Needed: 6,000 pistons a year for a double-acting air cylinder of 40 mm bore, 1 MPa working pressure.

- Length between its two bumpers is 13 mm. Each bumper is 4 mm thick with a 19.5 mm bore, 1 mm deep, opening to 21.5 mm. It must snap on and stay on, and may be squeezed 1.8 mm; metal must never reach the end covers.
- It carries a 40 x 32 x 2.4 mm seal and a magnet ring, 39.2 mm outside, 32 mm inside and 4 mm wide, for switches outside the cylinder.
- The rod is 16 mm with an M10 stud 14 mm long, relieved to 8 mm for 2.5 mm at its shoulder, where an 8 x 1.5 mm O-ring must seal. The joint is tightened to 16 N m.
- Outside guides hold the piston within 0.15 mm of the centre; it shouldn't rub.
- Stops load it with 4.1 kN.

A non-magnetic metal leaves the magnet's field free to reach the switches, and a light one adds little to the stop energy. Hence 6061-T6, turned from bar in two chuckings and chromated.

At 39.6 mm across it has 0.2 mm of room all round, more than the 0.15 mm that it can wander, so only the seal touches the bore. Two grooves with 32 mm floors take seal and magnet, with 2 mm lands outside them and a 2.2 mm rib between.

A hub stands 2 mm out of each face. Its 21 mm lip holds the bumper's 19.5 mm bore, and a fully squeezed bumper still keeps it 0.2 mm off the cover.

The rod enters a 2.5 mm deep pilot, which centres it. Below that, a 10.4 mm recess squeezes the O-ring by 20%. Two 3 mm holes in the rear face take a pin spanner for tightening, and the bumper covers them afterwards.

The part in FreeCAD (millimetres):

```python
"""Piston. Origin: the middle of the rear face, under the bumper. It is screwed onto the rod's stud, and an O-ring shuts the way along the thread."""

import math
import FreeCAD as App
import Part
from FreeCAD import Vector

BORE, STROKE = 40, 75
TRAVEL = STROKE + 0.5  # between the bumpers, so that the stroke holds +1.5/0
ROD = 16  # piston rod and guide rods
EDGE = 0.5
BODY_L = 119
M10 = (10, 1.5, 8.5)
POINT = 140  # carbide drills
HEAD_FACE = 10.5
COLLAR_FACE = 12
BUMPER_T = 4
PISTON_D = BORE - 0.4  # only its seal touches the bore: the guide rods carry the side load, which moves it 0.14 at most
PISTON_L = BODY_L - TRAVEL - HEAD_FACE - COLLAR_FACE - 2 * BUMPER_T
PISTON_LAND, PISTON_ROOT, PISTON_EDGE = 2, 32, 0.3
PISTON_SEAL_GROOVE = 2.6
MAGNET_GROOVE = 4.2
HUB_D, HUB_L, HUB_NECK, HUB_GROOVE = 21, 2, 19.5, 1.2  # lipped hub that a bumper snaps over
PISTON_SOCKET = 2.5  # H7 pilot for the rod
GLAND_D = 10.4  # squeezes the O-ring in the stud's relief 20%
SPANNER_R, SPANNER_D, SPANNER_DEPTH, SPANNER_POINT = 12.5, 3, 4, 118
STUD_RELIEF = 2.5
Z = Vector(0, 0, 1)


def tan(degrees):
    return math.tan(math.radians(degrees))


def half_section(points):
    """A face through (radius, height) points, ready to revolve about Z."""
    corners = [Vector(r, 0, z) for r, z in points]
    return Part.Face(Part.makePolygon(corners + corners[:1]))


def hole(*steps, mouth=0, point=POINT):
    """A stepped hole down from z = 0: steps of (diameter, depth), a chamfered mouth and the last drill's point."""
    points, above = [(0, 0)], mouth
    if mouth:
        points.append((steps[0][0] / 2 + mouth, 0))
    for diameter, depth in steps:
        points += [(diameter / 2, -above), (diameter / 2, -depth)]
        above = depth
    points.append((0, -above - (steps[-1][0] / 2 / tan(point / 2) if point < 180 else 0)))
    return half_section(points).revolve(Vector(), Z, 360)


piston = Part.makeCylinder(PISTON_D / 2, PISTON_L)
piston = piston.makeChamfer(PISTON_EDGE, [e for e in piston.Edges if isinstance(e.Curve, Part.Circle)])

# grooves for seal and magnet
for z, width in (
    (PISTON_LAND, PISTON_SEAL_GROOVE),
    (PISTON_L - PISTON_LAND - MAGNET_GROOVE, MAGNET_GROOVE),
):
    ring = Part.makeCylinder(BORE / 2, width, Vector(0, 0, z))
    piston = piston.cut(ring.cut(Part.makeCylinder(PISTON_ROOT / 2, width, Vector(0, 0, z))))

# lipped hubs for the bumpers
hubs = []
for z, side in ((PISTON_L, 1), (0, -1)):
    out = Vector(0, 0, side)
    hubs += [
        Part.makeCylinder(HUB_NECK / 2, HUB_GROOVE, Vector(0, 0, z), out),
        Part.makeCylinder(HUB_D / 2, HUB_L - EDGE - HUB_GROOVE, Vector(0, 0, z + side * HUB_GROOVE), out),
        Part.makeCone(HUB_D / 2, HUB_D / 2 - EDGE, EDGE, Vector(0, 0, z + side * (HUB_L - EDGE)), out),
    ]
piston = piston.multiFuse(hubs).removeSplitter()

top = PISTON_L + HUB_L
socket = hole((ROD, PISTON_SOCKET), mouth=PISTON_EDGE, point=180)
piston = piston.cut(socket.translated(Vector(0, 0, top)))
thread = hole((GLAND_D, STUD_RELIEF), (M10[0], PISTON_L + 2 * HUB_L), mouth=PISTON_EDGE)
piston = piston.cut(thread.translated(Vector(0, 0, top - PISTON_SOCKET)))
piston = piston.cut(Part.makeCone(M10[0] / 2 + PISTON_EDGE, M10[0] / 2, PISTON_EDGE, Vector(0, 0, -HUB_L)))

# for a pin spanner
spanner = hole((SPANNER_D, SPANNER_DEPTH), point=SPANNER_POINT).rotated(Vector(), Vector(1, 0, 0), 180)
for x in (SPANNER_R, -SPANNER_R):
    piston = piston.cut(spanner.translated(Vector(x, 0, 0)))

result = piston.removeSplitter()
Part.show(result)
```
